Turning base of a robot's laser scanner. Datum: top face of its bearing, z up (mm).

- Bearing 6804, 20 x 32 x 7, thin rings; the inner ring stands still and the outer one turns with this part.
- Range module: a flat board of radius 24.5 at z 2, held by two 2.2 mm screws at 20.9 either side of the axis. A coil of radius 8 hangs 1.4 below it, facing a fixed coil inside the bearing.
- Round belt, 2 mm thick, its middle at z -4, on a running radius of 27.
- A hood is bonded round the part: inner radius 26.05, lower edge at z -2.9, outer radius there 28.2.
- Fixed plate below at z -8; fixed wall round this part at radius 32.2.
- 6 turns a second; torque 2.7 mN m, peak 12 mN m.
- 200,000 a year.

One moulding joins bearing, belt and range module, so the board turns true to the bearing. PC-ABS holds its shape well and takes thread-forming screws.

The bearing sits in a 32.1 mm bore, 6.5 mm deep, and is bonded. A press fit would squeeze its thin rings. The shoulder above has an inner radius of 14.6 mm, so it touches only the outer ring and leaves the coil in the open.

The belt runs on a drum of 26 mm radius. This part has only the lower flange, 28.2 mm in radius and 1.1 mm thick; the hood's edge forms the upper one. The groove therefore needs no slides. They would leave seams under the belt.

Between bearing seat and drum the part is hollow from below, with a 2 mm top. Two 5 mm bosses for the module's screws hang in that space. The underside stays 1.5 mm above the fixed plate.

CAD program (CadQuery, mm):

```python
"""Lidar rotor. Here z counts from the floor under the robot: the bearing's top face, the brief's datum, is at z 74.5."""

from math import radians, tan
import cadquery as cq


def pair(x, y):
    return [(x, y), (x, -y)]


DRAFT = 0.7
SMALL_PILOT = 1.75
LIDAR_Z = 64.5
BELT_Z = 70.5
DRUM_R = 26
ROTOR_Z = 76.5
RANGE_SCREWS = pair(0, 20.9)


def turned(corners, at=(0, 0)):
    """A profile in r and z, revolved about the upright through at."""
    return (
        cq.Workplane("XZ", origin=(at[0], at[1], 0))
        .polyline(corners)
        .close()
        .revolve(360, (0, 0, 0), (0, 1, 0))
    )


def post(d, z0, z1, at=(0, 0), draft=DRAFT):
    foot = d / 2 - abs(z1 - z0) * tan(radians(draft))
    return turned([(0, z0), (d / 2, z0), (foot, z1), (0, z1)], at)


def pilot_pin(d, z0, z1, at=(0, 0), draft=0.55):
    """A hole with a lead-in at z0."""
    way, foot = 1 if z1 > z0 else -1, d / 2 - abs(z1 - z0) * tan(radians(draft))
    return turned([(0, z0), (d / 2 + 0.3, z0), (d / 2, z0 + way * 0.4), (foot, z1), (0, z1)], at)


def seat(d, z0, z1, land=2.9):
    """A bore with a straight land at its floor z1, which widens toward its mouth."""
    start = z1 + (land if z0 > z1 else -land)
    mouth = d / 2 + abs(z0 - start) * tan(radians(2))
    return turned([(0, z0), (mouth, z0), (d / 2, start), (d / 2, z1), (0, z1)])


low, shoulder = BELT_Z - 2.5, LIDAR_Z + 10
rotor = turned([
    (14.6, low),
    (17.8, low),
    (17.9, shoulder),
    (DRUM_R - 2, shoulder),
    (DRUM_R - 1.9, low),
    (DRUM_R + 2.2, low),
    (DRUM_R + 2.2, low + 1.1),
    (DRUM_R, BELT_Z - 1),
    (DRUM_R - 0.1, ROTOR_Z),
    (14.6, ROTOR_Z),
])
for at in RANGE_SCREWS:
    rotor = rotor.union(post(5, shoulder + 0.5, low + 2, at))
    rotor = rotor.cut(pilot_pin(SMALL_PILOT, ROTOR_Z, low + 1, at))
rotor = rotor.cut(seat(32.1, low, shoulder))  # bonded seat of bearing 6804

result = rotor
```
